Design the lid that closes a drone motor mount from below and keeps spray off the speed controller inside. The mount's round rim is the datum: 96 mm across outside and 90.4 mm inside, with z up, x outward and the arm entering from -x. A silicone gasket 1.5 mm thick lies under the rim, ends at x = -43.7 mm and should be squeezed to 1.2 mm. Four M3 threads sit on a 102 mm circle at 60, 120, 240 and 300 degrees; the same screws hold the pod's lower shell against the lid. A thin motor lead needs bending room to 13 mm below the rim and leaves on the centre axis through a grommet for a 6 mm hole in a 2 mm wall. An 8 mm hose crosses underneath where x is below -12 mm, so nothing there may hang lower than 7 mm. Some 16,000 are needed yearly.

Electronics lie behind this lid, so I choose flame-retardant glass-filled nylon. It is stiff enough to press a gasket between four screws, and one moulding gives the well, the stops and the sealing face.

The plate is 3 mm thick and 98 mm across, cut straight at x = -43.7 mm like the gasket. Round each screw a stop stands 1.2 mm high and meets the mount's metal. The screws can then be tightened fully while the gasket keeps its set squeeze of 0.3 mm.

A well with 2 mm walls drops to 16.5 mm below the rim and gives the lead 14.5 mm of depth inside. It begins at x = -10 mm, so the hose passes beside it under the flat part of the plate. The 6 mm hole lies in the well's floor, whose 2 mm thickness suits the grommet. The well's sides have 2° of draft.

The model, in build123d:

```python
"""Controller lid. Shuts the mount from below, on four stops; the hose passes under it. z = 0 is the arm's axis, 0.5 mm below the mount's rim"""

import math
from build123d import *

DRAFT, CAST_DRAFT = 1, 2
CLEAR = {3: 3.4, 4: 4.5, 5: 5.5}
SPLIT = 0.5  # height of the mount's rim above the arm's axis
MOUNT_D = 96
BELLY_PCD = 102
BELLY_ANGLES = (60, 120, 240, 300)
ARCH_FROM = -43.7
CUP_SEAL_GAP = 1.2
CUP_LID_T, CUP_WELL_D, CUP_WELL_FROM, CUP_WELL_END, CUP_PORT = 3, 86, -10, -16, (6, 3, 8.5)
CUP_LID_Z = SPLIT - CUP_SEAL_GAP
BELLY_SEAT = CUP_LID_Z - CUP_LID_T
DECK_T = 2


def polar(r, angle):
    return r * math.cos(math.radians(angle)), r * math.sin(math.radians(angle))


def tan(angle):
    return math.tan(math.radians(angle))


BELLY_SCREWS = [polar(BELLY_PCD / 2, a) for a in BELLY_ANGLES]
CUT = Mode.SUBTRACT
AXIS = [(0, 0)]


def pad(face, start, end, draft=0, mode=Mode.ADD, plane=Plane.XY):
    """Extrudes a sketch from one height over the plane to another; it narrows by the draft on its way."""
    face = face if face.normal_at().Z > 0 else -face
    rise = (0, 0, abs(end - start))
    solid = Solid.extrude_taper(face, rise, draft) if draft else Solid.extrude(face, rise)
    add(plane.offset(start).location * (solid if end > start else solid.mirror(Plane.XY)), mode=mode)


def bosses(spots, d, start, end, draft=0, mode=Mode.ADD, plane=Plane.XY):
    """Round bosses, d across at the start; they narrow by the draft toward the end."""
    height, base = abs(end - start), Plane((0, 0, start), z_dir=(0, 0, end - start))
    boss = Solid.make_cone(d / 2, d / 2 - height * tan(draft), height, base) if draft else Solid.make_cylinder(d / 2, height, base)
    add([plane.location * Pos(*spot) * boss for spot in spots], mode=mode)


def holes(spots, d, start, end, draft=0, plane=Plane.XY):
    bosses(spots, d, start, end, draft, CUT, plane)


def cut_disc(d, start, radius=0):
    """A disc without what lies behind x = start."""
    with BuildSketch() as sketch:
        Circle(d / 2)
        split(bisect_by=Plane.YZ.offset(start))
        if radius:
            fillet(sketch.vertices().group_by(Axis.X)[0], radius)
    return sketch.sketch.face()


def cup_well(wall=0):
    with BuildPart() as well:
        pad(cut_disc(CUP_WELL_D - 2 * wall, CUP_WELL_FROM + wall, 6 - wall), CUP_LID_Z, CUP_WELL_END + wall, CAST_DRAFT)
    return well.part


with BuildPart() as lid:
    pad(cut_disc(MOUNT_D + 2, ARCH_FROM), CUP_LID_Z, BELLY_SEAT, DRAFT)
    bosses(BELLY_SCREWS, 8, CUP_LID_Z, BELLY_SEAT, DRAFT)
    bosses(BELLY_SCREWS, 5.8, CUP_LID_Z, SPLIT)
    add(cup_well())
    add(cup_well(DECK_T), mode=CUT)
    holes(BELLY_SCREWS, CLEAR[3], BELLY_SEAT, SPLIT)
    holes(AXIS, CUP_PORT[0], CUP_WELL_END, CUP_WELL_END + DECK_T)

result = lid.part
```
